Wanted: a removable panel that closes the lower part of a conveyor deck's end, round the chain tracks and rollers that pass through it.

Datum: the deck's centre line, the outer face of the frame's end rails, and the rails' underside, in mm.
- Four M5 nuts in the rails' underside, 19 behind the face, at ±138.25 and ±378.25 from the centre line.
- The cover above is 2 thick, lies on the same rail faces and ends at height 110. The panel must finish flush with it.
- A roller frame passes through between -70 and 70, from height 70 upward.
- Two chain tracks pass through between 446.5 and 499.5 on either side, from height 48 upward.
- The side panels start 520 from the centre line. Their edges stand 4 in front of the rails' faces.
- No gap wider than 2, to keep fingers from the chain.
- It is fitted and removed from below, with the deck lifted off the robot.
- 300 a year.

Flush with a 2 mm cover on the same rails means 2 mm sheet, so the apron is a laser-cut S235 panel with one bend. The upright part lies against the rails' faces. A 34 mm flange turns back beneath them and takes four M5 screws from below, which leaves the visible face without holes.

Three notches open upward, so the panel drops away downward past the tracks and rollers. They are 142 mm wide in the middle and 55 mm at each track, which leaves 1 mm on every side, half the allowed gap. The upper edge keeps 1 mm below the cover as well.

The two ends run to 521 from the centre line, so that each laps 1 mm behind the side panel's edge. That edge stands 2 mm in front of this panel's face, so the gap is 2 mm, all that is allowed. Ends that stopped 1 mm short of the side panels would miss the limit, with a gap of √(1² + 2²) = 2.2 mm.

Outside each track a tongue 20.5 mm wide remains. It is joined to the panel only at the bottom, but it carries no load. The panel is powder-coated after bending.

The part in CadQuery (millimetres):

```python
"""End apron. x runs outward, y across from the deck's centre line, z up.

The rails' faces lie at x = 636 and their underside at z = 552.
"""

import cadquery as cq

CLEAR = {3: 3.4, 4: 4.5, 5: 5.5, 6: 6.6, 8: 9, 10: 11, 12: 13.5}  # clearance holes, ISO 273 medium
TUBE = 60
DECK_Z = 540
BAND_Z = 658
FACE_X, RETURN_Y, APRON_Z, APRON_T = 638, 520, 550, 2
APRON_FOOT_SPAN = 120
DECK_COVER_T = 2
CHAIN_Y = 473
CHEEK_GAP = 45
CHEEK_T = 4
ROLLER_GAP = 132
ROLLER_CHIN = 622
FRAME_Z = DECK_Z + TUBE
CHEEK_IN, CHEEK_OUT = CHAIN_Y - CHEEK_GAP / 2 - CHEEK_T, CHAIN_Y + CHEEK_GAP / 2 + CHEEK_T
ROLLER_OUT = ROLLER_GAP / 2 + CHEEK_T

END_RAIL_Y = (CHEEK_IN + ROLLER_OUT) / 2
RAIL_X = FACE_X - DECK_COVER_T
APRON_FEET = [s * END_RAIL_Y + u * APRON_FOOT_SPAN for s in (1, -1) for u in (1, -1)]
BEND = 2 + APRON_T  # outside radius


def window(y, z, width):
    """A round-cornered cutter through the apron's face, centred at y, z."""
    return (
        cq.Workplane("YZ", origin=(FACE_X, y, z))
        .rect(width, 100)
        .extrude(-APRON_T)
        .edges("|X")
        .fillet(1)
    )


apron = (
    cq.Workplane("XZ")
    .moveTo(RAIL_X - 32, APRON_Z)
    .lineTo(FACE_X - BEND, APRON_Z)
    .tangentArcPoint((FACE_X, APRON_Z + BEND), relative=False)
    .lineTo(FACE_X, BAND_Z + 3)
    .lineTo(FACE_X - APRON_T, BAND_Z + 3)
    .lineTo(FACE_X - APRON_T, APRON_Z + BEND)
    .tangentArcPoint((FACE_X - BEND, APRON_Z + APRON_T), relative=False)
    .lineTo(RAIL_X - 32, APRON_Z + APRON_T)
    .close()
    .extrude(RETURN_Y + 1, both=True)  # the ends lap behind the side panels' edges
)

apron = apron.cut(window(0, ROLLER_CHIN + 49, 2 * ROLLER_OUT + 2))
for y in (CHAIN_Y, -CHAIN_Y):
    apron = apron.cut(window(y, FRAME_Z + 49, CHEEK_OUT - CHEEK_IN + 2))

feet = (
    cq.Workplane("XY", origin=(0, 0, APRON_Z + APRON_T))
    .pushPoints([(RAIL_X - 19, y) for y in APRON_FEET])
    .circle(CLEAR[5] / 2)
    .extrude(-APRON_T)
)

result = apron.cut(feet)
```
